Design the front cover of a rotary evaporator's drive head. It guards a belt drive and must come off for service.

Datum: z along the turning glass tube toward the flask, x toward the column, y up.

- Housing rim at z = 32: corners (62, 143), (-42, 143), (-42, 37), (-114, 18), (-114, -18), (0, -55), (62, -31), radii 8, 8, 10, 7, 7, 50, 15. A rebate 1.2 mm inside it goes down to z = 30.2.
- The rim's gap above the 40 mm pivot (along x at z = 0), 44 to 45 mm wide, must be shut.
- Motor plate: top at z = 30. Screws of 3.5 mm come through it at (-56, ±18), (-83, 0), (-27, 127), (48, 127).
- Belt wheel: 72 mm, its rim to z = 42. Pinion: 14 mm, at (22, 71), to z = 48.
- A 70 mm lock ring turns from z = 52 outward.
- Release button: 12 x 27 mm, x -106 to -94, y -14 to 13.
- Acetone splashes; 3,000 a year.

The cover has to close over moving parts of different heights without making the whole head thick. It is moulded in flame-retardant PBT-GF30, which stands acetone, with 2.5 mm walls and 3° of draft on its sides.

The main roof is at z = 49, so its inside at 46.5 clears the belt wheel. The pinion reaches 48, so a round bump rises over it alone. Toward the handle the roof falls by 9°.

Round the lock ring a collar rises to z = 54, with a 72 mm opening. The ring sits 2 mm deep in it with 1 mm of gap, so no finger reaches the belt. The button's opening leaves at least 0.6 mm round it. Beside the collar the roof is closed: a slot there, even one of 10 x 3 mm, would serve none of the needs and let splashes in.

A 1.1 mm tongue drops into the housing's rebate and locates the cover. A flap, 2.3 mm thick at its root and 1.9 mm at its end, hangs into the gap there, to 1.25 mm above the pivot. With a flat end at that height it would leave a three-cornered hole on each side of the round pivot that an 8 mm rod passes. So the flap reaches down to z = 10, where the gap is 42.6 mm wide and the flap 41.8 mm, and its end is hollowed to a radius of 21.25 mm round the pivot's axis. That leaves holes of about 3 mm. Five posts reach down to the motor plate, with 2.9 mm pilots for the screws, so no screw shows in front.

CAD program (CadQuery, mm):

```python
"""Head cover."""

from math import radians, tan
import cadquery as cq

WALL = 2.5
COVE, ROOT = 1.5, 0.8  # radii of the mouldings' inside corners, between walls and at the roots of posts
SEAM = 0.3
FLANGE_PLAN = [(62, 143, 8), (-42, 143, 8), (-42, 37, 10), (-114, 18, 7), (-114, -18, 7), (0, -55, 50), (62, -31, 15)]
SEAM_Z = 32
COVER_TOP = 49
COVER_KNEE = -54
COVER_SLOPE = 9
BUTTON_X = -100
BUMP_AT = (30, 68)
PLATE_Z, PLATE_T = 27, 3
ARM_SCREWS = [(-56, -18), (-56, 18), (-83, 0)]
TOP_SCREWS = [(-27, 127), (48, 127)]
PIVOT_D = 40
LOCK_R = 35


def outline(points, z, grow=0):
    """A closed outline at height z, ready to extrude; each point (x, y, r) is a corner rounded by r."""
    face = cq.Face.makeFromWires(cq.Wire.makePolygon([cq.Vector(x, y, z) for x, y, _ in points], close=True))
    for x, y, r in points:
        corner = min(face.Vertices(), key=lambda v: (v.Center() - cq.Vector(x, y, z)).Length)
        face = face.fillet2D(r, [corner])
    wire = face.outerWire()
    if grow:
        wire = wire.offset2D(grow)[0]
    return cq.Workplane("XY", origin=(0, 0, z)).newObject([wire]).toPending()


def rod(d, z0, z1, at, draft):
    """A round pin from z0 to z1, which narrows by draft on its way."""
    r, length = d / 2, abs(z1 - z0)
    return cq.Workplane(obj=cq.Solid.makeCone(
        r, r - length * tan(radians(draft)), length, cq.Vector(*at, z0), cq.Vector(0, 0, 1 if z1 > z0 else -1)))


PORT_R = PIVOT_D / 2 + 0.75  # the pivot's port is open to the rim, so that the housing comes off past it; a tongue of the cover hangs into it
TONGUE_END = 10  # further down, the tongue's ends beside the pivot would be too thin


def cover_body(inset):
    top = COVER_TOP - inset
    side = (
        cq.Workplane("XZ", origin=(0, 150, 0))
        .polyline([(80, 0), (80, top), (COVER_KNEE, top),
                   (COVER_KNEE - 80, top - 80 * tan(radians(COVER_SLOPE))), (COVER_KNEE - 80, 0)])
        .close()
        .extrude(300)
        .edges(cq.selectors.NearestToPointSelector((COVER_KNEE, 0, top)))
        .fillet(30)
    )
    body = (
        outline(FLANGE_PLAN, SEAM_Z + SEAM, -inset)
        .extrude(COVER_TOP + 1 - SEAM_Z - SEAM, taper=3)
        .intersect(side)
    )
    # round the rim of the top
    body = (
        body.faces()
        .filter(lambda f: abs(f.normalAt().z) < 0.5)
        .edges()
        .filter(lambda e: min(v.Z for v in e.Vertices()) > SEAM_Z + 1)
        .fillet(COVE if inset else 3.2)
    )

    crown_top = COVER_TOP + 5 - inset
    crown = (
        cq.Workplane("XZ")
        .polyline([(0, COVER_TOP - 6), (46 - inset, COVER_TOP - 6), (45.5 - inset, COVER_TOP + 1.5 - inset / 2),
                   (40 - inset / 4, crown_top), (0, crown_top)])
        .close()
        .revolve()
    )
    if inset:
        crown = crown.edges("%CIRCLE and (not <Z)").fillet(COVE)

    shoulder = COVER_TOP + 8 - inset
    bump = (
        cq.Workplane("XZ")
        .polyline([(0, COVER_TOP - 3), (26 - inset, COVER_TOP - 3), (19 - inset / 2, shoulder), (0, COVER_TOP + 9.5 - inset)])
        .close()
        .revolve()
        .edges(cq.selectors.NearestToPointSelector((0, 0, shoulder)))
        .fillet(6 - inset)
        .translate((*BUMP_AT, 0))
    )

    body = body.union(crown).union(bump)
    if not inset:
        # the foot of the bump
        body = body.edges(cq.selectors.NearestToPointSelector((*BUMP_AT, COVER_TOP))).fillet(COVE)
    return body


BUTTON_PLAN = [(BUTTON_X - 6, 13, 5), (BUTTON_X - 5, -14, 2.5), (BUTTON_X + 2, -14, 3), (BUTTON_X + 6, 0, 20), (BUTTON_X + 6, 13, 5)]

# shell, with a lip below the seam
cover = cover_body(0).union(outline(FLANGE_PLAN, SEAM_Z + SEAM, -1.4).extrude(-1.4 - SEAM))
cover = cover.cut(cover_body(WALL)).cut(outline(FLANGE_PLAN, SEAM_Z + SEAM, -WALL).extrude(-1.4 - SEAM))

# tongue over the pivot's port, narrowing downwards, its end hollowed round the pivot
tongue = (
    cq.Workplane("XY", origin=(FLANGE_PLAN[0][0] - WALL / 2, 0, TONGUE_END))
    .rect(WALL - 0.6, 2 * PORT_R + 0.3)
    .workplane(offset=SEAM_Z + SEAM - TONGUE_END)
    .rect(WALL - 0.2, 2 * PORT_R + 2)
    .loft(ruled=True)
    .cut(cq.Workplane("YZ").circle(PORT_R + 0.5).extrude(80))
)
cover = cover.union(tongue)

# screw posts
for at in ARM_SCREWS + TOP_SCREWS:
    x, y = at
    ceiling = COVER_TOP - WALL + min(0, x - COVER_KNEE) * tan(radians(COVER_SLOPE))
    cover = cover.union(rod(7.4, ceiling + 1, PLATE_Z + PLATE_T, at, 1))
    cover = cover.edges(
        cq.selectors.BoxSelector((x - 4, y - 4, ceiling - 1), (x + 4, y + 4, ceiling + 1))
    ).fillet(ROOT)
    cover = cover.cut(rod(2.9, PLATE_Z + PLATE_T, ceiling, at, 0.6))

# openings for the lock and the button
cover = cover.cut(cq.Workplane("XY", origin=(0, 0, COVER_TOP)).circle(LOCK_R + 1).extrude(6))
cover = cover.cut(outline(BUTTON_PLAN, SEAM_Z + 3, 0.6).extrude(COVER_TOP - SEAM_Z - 3))

result = cover
```
